Our laboratory incubator has no connection to a floor drain. Condensate and spills run down a hose into the machinery bay, where this part must collect them and let the condenser's warm air dry them off. I expect about 0.4 L of condensate a day, still to be tested. It must also take a 2 L spill when empty.

It stands on the bay's flat floor. From the inside of the rear cover, on the centre line:
- The hose ends 205 mm to the left, 120 mm forward and 50 mm above the floor.
- The condensing unit begins 160 mm forward.
- The cover has a hatch 444 mm wide and 43 mm high. Its sill is 4 mm above the floor and keeps the part in.

The user draws it out through the hatch without tools. Yearly need: 1,000.

Two litres have to fit under a low hose and still pass the hatch, so the tray is wide and shallow. That also gives the warm air a large water surface, 438 x 152 mm.

It is 0.76 mm 304, which stands in water without a coating. It is laser cut, deburred and folded, and its corners are TIG welded shut. Outside it measures 440 x 154 mm, with walls 38.5 mm high. It holds 438 x 152 x 37.7 mm = 2.5 L to the brim; a 2 L spill stands 30 mm deep.

The width leaves 2 mm at each side of the hatch. Lifted 4 mm over the sill, the 40 mm rear edge still has 3 mm above it.

The rear wall continues into the pull: 22 mm outwards, then 12 mm down. It reaches through the hatch and leaves 17 mm behind the cover for fingers, so no separate handle is needed. The fingers hook round the lip's lower edge, where a raw 0.76 mm cut with square corners could cut them. So the whole blank is deburred on both sides before it is folded, and the lip's two lower corners are rounded to 3 mm.

CAD program (CadQuery, mm):

```python
"""Drip tray.

The origin is the middle of its underside, 80 mm forward of the rear cover's inside.
Seen from the cabinet's front, x runs to the right and y to the rear.
"""

import math

import cadquery as cq

T_INOX = 0.76
FLANGE = 22
TRAY = (440, 154, 40)


def fold(plane, corners, t, length):
    """Sheet folded square round its four outside corners, lying to their left, centred on the plane."""
    (x0, z0), (x1, z1), (x2, z2), (x3, z3) = corners
    s = math.copysign(t, x2 - x1)
    r = 2 * s  # outside bend
    return (
        cq.Workplane(plane)
        .moveTo(x0, z0)
        .lineTo(x1, z1 + r)
        .tangentArcPoint((x1 + r, z1), relative=False)
        .lineTo(x2 - r, z2)
        .tangentArcPoint((x2, z2 + r), relative=False)
        .lineTo(x3, z3)
        .lineTo(x3 - s, z3)
        .lineTo(x2 - s, z2 + r)
        .tangentArcPoint((x2 - r, z2 + s), relative=False)
        .lineTo(x1 + r, z1 + s)
        .tangentArcPoint((x1 + s, z1 + r), relative=False)
        .lineTo(x0 + s, z0)
        .close()
        .extrude(length / 2, both=True)
    )


def pan(w, d, h, t):
    """A floor on z = 0 with four walls folded up."""
    sheet = cq.Workplane("XY")
    for plane, across, along in (("XZ", w, d), ("YZ", d, w)):
        corners = [(-across / 2, h), (-across / 2, 0), (across / 2, 0), (across / 2, h)]
        sheet = sheet.union(fold(plane, corners, t, along - 4 * t))
    return sheet


y, h = TRAY[1] / 2, TRAY[2]
pull = fold(
    "YZ",
    [(y + FLANGE, h - 12), (y + FLANGE, h), (y - T_INOX, h), (y - T_INOX, h / 2)],
    T_INOX,
    TRAY[0] - 4 * T_INOX,
)

# its corners are TIG welded shut; the beads are left out
tray = pan(*TRAY[:2], h - 2 * T_INOX, T_INOX).union(pull)

# fingers hook round the pull's lip: its lower corners are rounded, and the blank is deburred on both sides
result = tray.edges("|Y").edges(">Y").fillet(3)
```
